- Needed: 200 a year, for a worm drive in a machine tool accessory.
- Job: take the drive from an idler gear and turn the worm shaft, 6 N m at up to 2130 rpm, in fluid grease.
- Datum: the outer face of the shaft's ball bearing. Distances run outwards from it.
- Shaft: 15 mm, with a 5 × 5 × 10 key centred at 7 mm. A 25 mm nut clamps the gear against the bearing from 15 mm outwards.
- Bearing: the inner ring ends at 21.4 mm diameter, the fixed outer ring starts at 28.6. A fixed rubber seal fills the space between them, 0.3 mm behind the datum.
- Idler: 40 teeth, module 2, 20 degrees, 85 mm away. Its teeth lie from 5 to 18 mm.
- The shaft can later be shifted 2 mm outwards. The idler then lies from 3 to 16 mm.
- Casting: its floor lies 2 mm out from the datum at first. The pocket is 100 mm wide round the shaft.
- Play in the mesh: about 0.03 mm.

At 85 mm from a 40-tooth idler of module 2, the gear has 45 teeth and a 94 mm tip circle, which leaves 3 mm to the pocket's sides.

The casting's floor stands 2 mm proud of the bearing, so a flat gear would foul it. The teeth therefore start 3 mm out, and a 26 mm collar bridges the gap to the bearing. The collar presses on the inner ring and stays clear of the outer one. As drawn, though, it turns only 0.3 mm from the bearing's fixed seal, which is too close. Before the gear is made, the last 1 mm of the collar must be reduced to 21 mm diameter, turned after broaching. The key starts at 2 mm, so it doesn't load the thin wall left over the keyway there.

The teeth are 12 mm wide, from 3 to 15 mm. They share 10 mm with the idler at first, and all 12 after the shaft has been shifted. The load is small: 6 N m / 0.045 m = 133 N, so the tooth root sees about 133 / (10 × 2 × 0.40) = 17 MPa.

Wear decides the material. I hob the teeth in tempered 42CrMo4 and nitride them, which keeps them true. They are cut 0.015 mm thin, half of the mesh's play. The keyway is broached through and the bore ground.

The part in build123d (millimetres):

```python
"""Tilt gear. The bearing's outer face is z = 0, and outwards is -z."""

from collections import namedtuple
from math import acos, atan2, cos, degrees, hypot, pi, radians, sin, tan
from types import SimpleNamespace
from build123d import *

RIGHT = (1, 0, 0)
FRONT = (0, -1, 0)
DOWN = (0, 0, -1)
UP = (0, 0, 1)
HANGING = (Align.CENTER, Align.CENTER, Align.MAX)
CUT = Mode.SUBTRACT
Pocket = namedtuple("Pocket", "at width height radius depth")


def on(point, normal, x_dir=None):
    """A place on a face, with z out of the metal."""
    return Location(Plane(origin=point, x_dir=x_dir, z_dir=normal))


TILT, TURN = 20, 2.5
HEIGHT = 273
AXIS_Z = 150
KEY_H = 9
KEY_SLOT = 4
FLANGE_SEAT = -12
TABLE_Y = -125
NOSE_Y = -211
WORM_Z = -16
GEAR_FLOOR_Y = -34
TABLE_T = 30
TABLE_Z = 70
THROUGH_D = 25
MOTOR_Z = 66
GEAR_FLOOR_Z = 46
BASE = Pos(Z=KEY_H - KEY_SLOT)
HEAD = BASE * Pos(Z=AXIS_Z) * Rot(Y=-TILT)
A = SimpleNamespace(
    name="Tilt", body=BASE, frame=Pos(0, 90, AXIS_Z) * Rot(X=-90), pose=-TILT, hand=1,
    bearing=(140, 200, 25), shoulder=-30, hub=153, pilot=112, neck=110, bore=88, ring=226, ring_t=12, ring_bore=164, bolts=127,
    collar=20, chamber=180, floor=21, seal=(110, 130, 12), front_seal=(200, 230, 15), brake=36, piston=200, boss=130,
    module=2.5, teeth=64, width=24, helix=4.27, centres=97, thread=50, spur=2, driver=24, idler=40, gear=45,  # 1:120
    servo=(80, 185, 70, 19, 40), key=(6, 20, 3.5), pinion_z=12)  # servo 80 flange
C = SimpleNamespace(
    name="Rotary", body=HEAD, frame=Pos(0, TABLE_Y, WORM_Z) * Rot(X=180), pose=-TURN, hand=-1,
    bearing=(80, 120, 16), shoulder=-25, hub=90, pilot=51, neck=50, bore=THROUGH_D, ring=150, ring_t=14, ring_bore=94, bolts=66,
    collar=15, chamber=108, floor=13, seal=(50, 65, 8), front_seal=(90, 110, 8), brake=25, piston=140, boss=70,
    module=1.85, teeth=54, width=20, helix=4.1, centres=63, thread=40, spur=1, driver=27, idler=38, gear=60,  # 1:120
    servo=(60, 125, 50, 14, 30), key=(5, 20, 3), pinion_z=6)  # servo 60 flange
BACKLASH = 0.015
JOURNAL = 15
GEAR_L = 15
MOTOR_PLATE_T = 10
TAKE_UP = 2
PRESSURE = radians(20)
A.ball, C.ball, A.relief, C.relief = 2.5, 2, 0.03, 0.06
GEAR_FACE = 12
KEY_SEAT = Pocket(on((JOURNAL / 2, 0, -7), RIGHT, UP), 10, 5, 2.49, 3)  # DIN 6885
MOTOR_PLATE_AT = on((0, FLANGE_SEAT, 0), FRONT, RIGHT)
A.worm, C.worm = Pos(A.centres, A.frame.position.Y, GEAR_FLOOR_Z), on((C.centres, GEAR_FLOOR_Y, WORM_Z), FRONT, RIGHT)
A.mesh, C.mesh = AXIS_Z - GEAR_FLOOR_Z - TAKE_UP, GEAR_FLOOR_Y - TABLE_Y - TAKE_UP
A.mouth, C.mouth = HEIGHT - GEAR_FLOOR_Z, GEAR_FLOOR_Y - NOSE_Y
A.nose, C.nose = FLANGE_SEAT - A.frame.position.Y, WORM_Z + TABLE_T - TABLE_Z
SPAN = hypot(C.centres, WORM_Z)
A.swing = 0
C.swing = degrees(atan2(-WORM_Z, -C.centres) + acos((SPAN**2 + C.to_idler**2 - C.to_motor**2) / (2 * SPAN * C.to_idler)))
A.motor = on((A.centres + A.to_idler + A.to_motor, A.frame.position.Y, MOTOR_Z), DOWN, RIGHT)
C.motor = MOTOR_PLATE_AT * Pos(Z=-MOTOR_PLATE_T)
C.cover *= Rot(Z=90)


def disc(d, z0, z1, mode=Mode.ADD):
    with Locations((0, 0, max(z0, z1))):
        Cylinder(d / 2, abs(z1 - z0), align=HANGING, mode=mode)


def block(x0, x1, y0, y1, z0, z1, mode=Mode.ADD):
    with Locations((x0, y0, z0)):
        Box(x1 - x0, y1 - y0, z1 - z0, align=Align.MIN, mode=mode)


def pitch_d(module, count, helix=0):
    return module * count / cos(radians(helix))


def teeth(module, count):
    """The section of a 20 degree involute spur gear, with a tooth on x."""
    r = pitch_d(module, count) / 2
    base, root, tip = r * cos(PRESSURE), r - 1.25 * module, r + module
    foot = max(base, r - module)

    def flank(radius, side, k):
        roll = acos(min(base / radius, 1))
        t = 2 * pi * k / count + side * (pi / 2 / count - BACKLASH / 2 / r + tan(PRESSURE) - PRESSURE - tan(roll) + roll)
        return Vector(radius * cos(t), radius * sin(t))

    with BuildSketch(mode=Mode.PRIVATE) as section:
        with BuildLine():
            add([edge for k in range(count) for edge in (
                *[Edge.make_line(flank(root, side, k), flank(foot, side, k)) for side in (-1, 1)],
                *[Edge.make_spline([flank(foot + (tip - foot) * (i / 5) ** 1.5, side, k) for i in range(6)]) for side in (-1, 1)],
                Edge.make_three_point_arc(flank(tip, -1, k), flank(tip, 0, k), flank(tip, 1, k)),
                Edge.make_line(flank(root, 1, k), flank(root, -1, k + 1)))])
        make_face()
    return section.sketch


def keyway(shaft, key):
    """How far a DIN 6885 hub's keyway reaches from the axis."""
    return shaft / 2 + {5: 2.3, 6: 2.8}[key]


a = A

with BuildPart() as gear:
    extrude(Pos(Z=-GEAR_L) * teeth(a.spur, a.gear), GEAR_FACE)
    disc(26, -GEAR_L, 0)
    disc(JOURNAL, -GEAR_L, 0, CUT)
    block(0, keyway(JOURNAL, KEY_SEAT.height), -KEY_SEAT.height / 2, KEY_SEAT.height / 2, -GEAR_L, 0, CUT)

result = gear.part
```
